Eight upright wire terminals in a jack need a plastic body that also locks the inner parts in the metal housing. Datum: centre of the housing's front face; x sideways, y rearward, z up, in mm.

- Board's rear face y 11.8. Terminals 2 × 0.35, up to y 22.7, at x ±3.4, z 3.0, 0.5, −2.0, −4.5; their tines need backing.
- Solder tails stand 0.6 out at z 3.8 to 5.2, |x| up to 3.6.
- Housing room |x| 6.4, |z| 6.2 at y 9, widening 0.6° rearward, ending at y 18.45. Side windows y 12.7 to 14.2, |z| 2.3.
- Shield springs, 0.2 thick, lie on the room's side walls: up to y 11.8 across the middle, and as fingers within |z| 2.4 to 4.4 on to y 18.3.
- A latch foot rests on top at z 6.2; its post ends at y 18.4, pushes back with 8.4 N, and has a 0.5 gate mark at its middle.
- Cores, 1.0 to 1.6 across, come in from behind in a holder 10.9 × 14.6, which must fit one way only. Its front has a pocket 8.9 × 11.0 about z −0.75 and, above that, a notch 6.4 wide.
- Cut wire ends must not touch metal at |x| 6.5.
- V-0, 500,000 a year.

Slots, towers and snaps in one insulating piece point to a moulding, in PA6 V0, with the slots along the pull.

A base 1.05 mm thick closes the housing's rear. Two walls and a web reach forward from it to hold the board, with a recess for the solder tails. Two side arms carry 0.45 mm barbs, which snap into the windows with 0.1 mm of play.

Behind the base stand two towers, 1.9 × 10.8 mm, to y 22.85. Each terminal sits in a slot 2.1 to 2.2 mm wide, so a tine is backed after less than 0.1 mm of spread. Funnels at the front guide the terminals in during assembly. Wire slots 1.5 mm wide cross the towers and flare at their mouths.

Skirts 0.7 mm thick stand between the cut wire ends and the metal. The towers stand 0.75 mm below the middle, which keys the wire holder: upside down, its pocket ends 1.4 mm short of the towers' lower ends. A rib 6 mm wide on the upper side enters the holder's notch. The base's upper lip backs the latch's post, with a 3 mm notch to clear the gate mark.

The model, in FreeCAD:

```python
"""Terminal block."""

from math import radians, tan
import FreeCAD as App
import Part
from FreeCAD import Vector

nose_h = 16
height = 18.4
nose = nose_h / 2
top = height / 2
draft = 0.6
gap = 0.1
slope = tan(radians(draft))
stop_back = 9
contact_pitch = 1.02
housing_end = 18.45
cheek_z = 6.2
window_y, window_end, window_h = 12.7, 14.2, 4.6
room_x = 6.4
carrier_x = 4.9
comb_top = 3.2
contact_xs = [(i - 3.5) * contact_pitch for i in range(8)]
board_y = 10.2
board_t = 1.6
tail_out = 0.6
board_back = board_y + board_t
board_z = cheek_z - gap
tongue_x = carrier_x - gap
idc_x = 3.4
idc_z = -0.75
idc_pitch = 2.5
idc_w = 2
idc_t = 0.35
funnel = 0.25
idc_zs = [idc_z + (1.5 - i) * idc_pitch for i in range(4)]
idc_places = [(x, z) for x in (-idc_x, idc_x) for z in idc_zs]
block_x, block_z, gate_notch = room_x - gap, cheek_z + (housing_end - stop_back) * slope, 3
base_back, tower_w, tower_l, tower_end, skirt_t, rib_w, barb = 19.5, 1.9, 10.8, 22.85, 0.7, 6, 0.45
wire_slot = 1.5
manager_h = 14.6


def drafted(start, end, x, z, w, h, angle=draft):
    """A block centred on (x, z), w by h at y = start, that narrows towards y = end."""
    inset = abs(end - start) * tan(radians(angle))
    (y1, a1, b1), (y2, a2, b2) = sorted([(start, w / 2, h / 2), (end, w / 2 - inset, h / 2 - inset)])
    return Part.makeWedge(x - a1, y1, z - b1, z - b2, x - a2, x + a1, y2, z + b1, z + b2, x + a2)


x, wall, rib_z = block_x, 1.1, idc_z + tower_l / 2 + 0.25

# base; its lip backs the latch's post
base_t = base_back - housing_end
lip_h = nose - 0.2
block = Part.makeBox(2 * x, base_t, manager_h, Vector(-x, housing_end, -manager_h / 2))
block = block.makeFillet(0.5, [e for e in block.Edges if e.BoundBox.YLength > base_t / 2])
block = block.fuse(Part.makeBox(2 * tongue_x, base_t, lip_h, Vector(-tongue_x, housing_end, 0)))
# room for the vestige of the latch's gate
block = block.cut(
    Part.makeBox(gate_notch, base_t, nose - block_z, Vector(-gate_notch / 2, housing_end, block_z))
)

# two walls and a web stand on the board
for z, w, h in (
    (block_z - wall / 2, 2 * x, wall),
    (0.75 / 2 - block_z, 2 * x, 0.75),
    (0, wall, 2 * block_z - 0.5),
):
    block = block.fuse(drafted(housing_end, board_back, 0, z, w, h))

# room for the contacts' tails
tails_z = comb_top - 0.5
tails_w = contact_xs[-1] - contact_xs[0] + 1.6
block = block.cut(
    Part.makeBox(tails_w, tail_out + 0.4, top - tails_z, Vector(-tails_w / 2, board_back, tails_z))
)

# arms with barbs for the housing's windows; their tips stand behind the shield springs
tip, catch, face = board_back + gap, window_end - gap, x + gap / 2
arm_z = window_h / 2 - gap
outline = [
    Vector(px, py, -arm_z)
    for px, py in (
        (x - 0.95, housing_end),
        (x - 0.7, tip),
        (face, tip),
        (face, window_y + 0.3),
        (face + barb, catch - 0.2),
        (face + barb, catch),
        (face, catch),
        (x, housing_end),
    )
]
arm = Part.Face(Part.makePolygon(outline + outline[:1])).extrude(Vector(0, 0, 2 * arm_z))
block = block.fuse(arm).fuse(arm.mirror(Vector(0, 0, 0), Vector(1, 0, 0)))

# towers
for tower_x in (-idc_x, idc_x):
    block = block.fuse(drafted(base_back, tower_end, tower_x, idc_z, tower_w, tower_l))

# wire slots with a lead-in
half = [(base_back, wire_slot / 2), (tower_end - 0.4, wire_slot / 2 + gap / 2), (tower_end, wire_slot / 2 + 0.25)]
for z in idc_zs:
    outline = [Vector(-x, y, z + v) for y, v in half + [(y, -v) for y, v in half[::-1]]]
    block = block.cut(Part.Face(Part.makePolygon(outline + outline[:1])).extrude(Vector(2 * x, 0, 0)))

# slots that back the blades' tines, with funnels
slot_l = tower_end - housing_end
widening = 2 * slot_l * slope
for px, pz in idc_places:
    block = block.cut(
        drafted(tower_end, housing_end, px, pz, idc_t + gap + widening, idc_w + gap + widening)
    )
    block = block.cut(
        drafted(housing_end, housing_end + funnel, px, pz, idc_t + 2 * funnel, idc_w + 1.2 * funnel, 40)
    )

# skirts between the wires' cut ends and the metal beside them
for skirt_x in (-x + skirt_t / 2, x - skirt_t / 2):
    block = block.fuse(drafted(base_back, tower_end, skirt_x, 0, skirt_t, 2 * board_z))

# rib for the wire holder's notch
block = block.fuse(drafted(base_back, tower_end, 0, rib_z + wall / 2, rib_w, wall))

result = block.removeSplitter()
Part.show(result)
```
